The rear member of a glass-topped chest lid hangs the whole lid on two hinges. It is 370 mm long, and we make 200 chests a year.

From the rear face, underside and mid-length: the upper hinge leaves are 50 mm long, reach 12 mm in and are 3 mm thick, with 3 mm radii at the inner corners, centred 115 mm either side of the middle. Each has three 2.5 x 12 screws, 17 mm apart and 7.5 mm in. A push on the open lid puts about 122 N on each screw. The underside must close flat on the chest.

The 3 mm pane's underside is 7 mm up and its edge 15 mm in. Display cells start 24.5 mm in. Side members meet at 45° at the outside corners, each on a 5 x 16 mm dowel square to the mitre, 7.5 mm up and 10.5 mm from both outer faces.

Hinge screws and glass compete for the same wood. I make the rail 20 mm wide and 15 mm high in mahogany. The pane's slot takes the inner 6 mm, which leaves 14 mm of solid wood for the hinges. The pilots, 1.75 mm wide, stay 5.6 mm from the slot. They stop 12 mm up, 3 mm below the top face, so each screw has 9 mm in wood beyond the leaf. Its hold is to be tested.

The leaf recesses are 3 mm deep, so the lid closes flat, with 0.3 mm of room and rounded inner corners from the router.

The slot is 3.4 mm high. The glass laps 5 mm in it and has 1 mm of room behind its edge. Each mitre has a 5.1 mm bore, 8.5 mm deep, for half the dowel. The outer top edge is rounded to 4 mm, the lower one chamfered 0.6 mm, and the whole is varnished.

CAD program (CadQuery, mm):

```python
"""Back rail."""

import cadquery as cq

LENGTH = 370
WALL = 15
EASE = 0.6  # chamfer on both sides of the lid's seam
FIT = 0.3  # room round the hinge leaves
RAIL_W, RAIL_H, RAIL_R = 20, 15, 4
SLOT_Z = 7
SLOT_W = 3.4
SLOT_DEPTH = 6
DOWEL_IN = 10.5
DOWEL_BORE = 5.1
DOWEL_HOLE = 8.5
HINGE_X, HINGE_L, LEAF_W, LEAF_T, LEAF_R = 115, 50, 12, 3, 3  # stop butt hinges, five knuckles, three screws a leaf
HINGE_PITCH = 17
SCREW_L = 12
PILOT = 1.75
LEAF_HOLES = [-HINGE_PITCH, 0, HINGE_PITCH]
HINGE_HOLES = [side * HINGE_X + x for side in (-1, 1) for x in LEAF_HOLES]


def hinge_recesses():
    """The room for the brass plates in the underside, with the pilots of their screws."""
    room = (
        cq.Workplane("XY")
        .pushPoints([(-HINGE_X, 0), (HINGE_X, 0)])
        .box(HINGE_L + 2 * FIT, 2 * (LEAF_W + FIT), LEAF_T, centered=(True, True, False))
        .edges("|Z")
        .fillet(LEAF_R + FIT)
    )
    pilots = (
        cq.Workplane("XY")
        .pushPoints([(x, WALL / 2) for x in HINGE_HOLES])
        .circle(PILOT / 2)
        .extrude(SCREW_L)
    )
    return room.union(pilots)


def mitred(bar, length):
    """Cuts both ends at 45 degrees, to `length` at y = 0 and shorter toward +y."""
    plan = (
        cq.Workplane("XY")
        .polyline([
            (-length / 2, 0),
            (length / 2, 0),
            (length / 2 - RAIL_W, RAIL_W),
            (-length / 2 + RAIL_W, RAIL_W),
        ])
        .close()
        .extrude(RAIL_H)
    )
    return bar.intersect(plan)


def dowel_planes(length):
    return [
        cq.Plane(
            origin=(side * (length / 2 - DOWEL_IN), DOWEL_IN, RAIL_H / 2),
            xDir=(0, 0, 1),
            normal=(-side, -1, 0),
        )
        for side in (-1, 1)
    ]


def rail(length):
    bar = (
        cq.Workplane("YZ")
        .moveTo(EASE, 0)
        .lineTo(RAIL_W, 0)
        .lineTo(RAIL_W, SLOT_Z)
        .lineTo(RAIL_W - SLOT_DEPTH, SLOT_Z)
        .lineTo(RAIL_W - SLOT_DEPTH, SLOT_Z + SLOT_W)
        .lineTo(RAIL_W, SLOT_Z + SLOT_W)
        .lineTo(RAIL_W, RAIL_H)
        .lineTo(RAIL_R, RAIL_H)
        .tangentArcPoint((0, RAIL_H - RAIL_R), relative=False)
        .lineTo(0, EASE)
        .close()
        .extrude(length / 2, both=True)
    )
    part = mitred(bar, length)
    for plane in dowel_planes(length):
        part = part.cut(cq.Workplane(plane).circle(DOWEL_BORE / 2).extrude(DOWEL_HOLE))
    return part


result = rail(LENGTH).cut(hinge_recesses())
```
